- Left-hand sloping member in the nose of a 57 kg tracked robot. It carries the skid that rides up steps.
- Datum: the front lower edge of the keel, a level 25 mm square aluminium tube with a 3 mm wall. The member is welded on there and rises forward at 45°.
- Its head is welded under a 25 mm wide aluminium block. The block's underside climbs forward at 23° through a point 58 mm ahead of the datum and 97 mm above it.
- A 6 mm skid lies on the underside, held by M5 screws 55 and 100 mm up the slope, 12.5 mm in from the outer face.
- An edge strip lies on the outer face, held by M4 screws at 32, 80 and 122 mm, 9 mm above the underside.
- Nothing may stand more than 113 mm ahead of the datum.
- Worst load: 560 N on the skid.
- One a year.

The member is welded to 6061 tube at both ends, so it is 6061 tube of the same 25 x 3 section. Taken as a beam of 116 mm, 560 N gives 16 N m and about 11 MPa at a screw hole. Strength is no issue.

The foot is mitred at 22.5°, half the bend. The head meets the block at only 22° to the tube's axis, too long a taper for the saw's mitre, so it is milled. The taper starts 116 mm up the slope, at the upper face. Run out to a point it would end at 178 mm and stand 126 mm ahead of the datum, so the tube is cut square at 158 mm, which leaves an end 8 mm high and 112 mm ahead.

A 3 mm wall is thin for loaded threads. The holes are 7.1 and 6.1 mm, for M5 and M4 rivet nuts. At the given stations the two rows are at least 20 mm apart, so the nuts do not meet inside.

The model, in CadQuery:

```python
"""Left slope tube.

The solid's origin is on the tube's axis, 5.2 mm up the slope from the keel's front lower edge and 12.5 mm above the underside.
X runs up the slope, Y points to the upper face and Z to the outer face.
The constants that place keel and block count in the robot's axes, y to the rear and z up; there the keel's edge lies at y = -93, z = 60.
"""

from math import cos, radians, sin, tan
import cadquery as cq

TUBE = 25
WALL = 3
TUBE_R = 1
MID = TUBE / 2
RIVET = {4: 6.1, 5: 7.1}
BASE_Z = 180
KEEL_Z = 60
SLOPE, SLOPE_FOOT, SLOPE_LENGTH = 45, -93, 158
BLOCK_ANGLE = 23
BLOCK_ROOT = -141
SKID_SCREWS = (55, 100)
EDGE_SCREWS = (32, 80, 122)
EDGE_SCREW_H = 9

SLOPE_MITRE = MID * tan(radians(SLOPE / 2))
SLOPE_WAY = cq.Vector(0, -cos(radians(SLOPE)), sin(radians(SLOPE)))
SLOPE_UP = cq.Vector(0, sin(radians(SLOPE)), cos(radians(SLOPE)))
BLOCK_UP = cq.Vector(0, sin(radians(BLOCK_ANGLE)), cos(radians(BLOCK_ANGLE)))

length = SLOPE_LENGTH - SLOPE_MITRE

# A point on the block's underside, seen from the keel's edge, then in the tube's axes
block = cq.Vector(0, BLOCK_ROOT - SLOPE_FOOT, BASE_Z - KEEL_Z) - BLOCK_UP * TUBE
trim_x = block.dot(SLOPE_WAY) - SLOPE_MITRE
trim_y = block.dot(SLOPE_UP) - MID
trim_fall = tan(radians(SLOPE - BLOCK_ANGLE))

# Side view of the mitre, the trim under the block and the square end
mitre_x = TUBE * tan(radians(SLOPE / 2))
outline = (
    cq.Workplane("XY")
    .polyline([
        (-mitre_x, -TUBE),
        (length, -TUBE),
        (length, trim_y - (length - trim_x) * trim_fall),
        (trim_x - (TUBE - trim_y) / trim_fall, TUBE),
        (mitre_x, TUBE),
    ])
    .close()
    .extrude(TUBE, both=True)
)

bore = (
    cq.Workplane("YZ", origin=(-TUBE, 0, 0))
    .rect(TUBE - 2 * WALL, TUBE - 2 * WALL)
    .extrude(length + 2 * TUBE)
)

edge = [(t - SLOPE_MITRE, EDGE_SCREW_H - MID) for t in EDGE_SCREWS]
skid = [(t - SLOPE_MITRE, 0) for t in SKID_SCREWS]

edge_holes = (
    cq.Workplane("XY", origin=(0, 0, MID))
    .pushPoints(edge)
    .circle(RIVET[4] / 2)
    .extrude(-(WALL + 1))
)
skid_holes = (
    cq.Workplane("XZ", origin=(0, -MID, 0))
    .pushPoints(skid)
    .circle(RIVET[5] / 2)
    .extrude(-(WALL + 1))
)

result = (
    cq.Workplane("YZ", origin=(-TUBE, 0, 0))
    .rect(TUBE, TUBE)
    .extrude(length + 2 * TUBE)
    .edges("|X")
    .fillet(TUBE_R)
    .cut(bore)
    .intersect(outline)
    .cut(edge_holes)
    .cut(skid_holes)
)
```
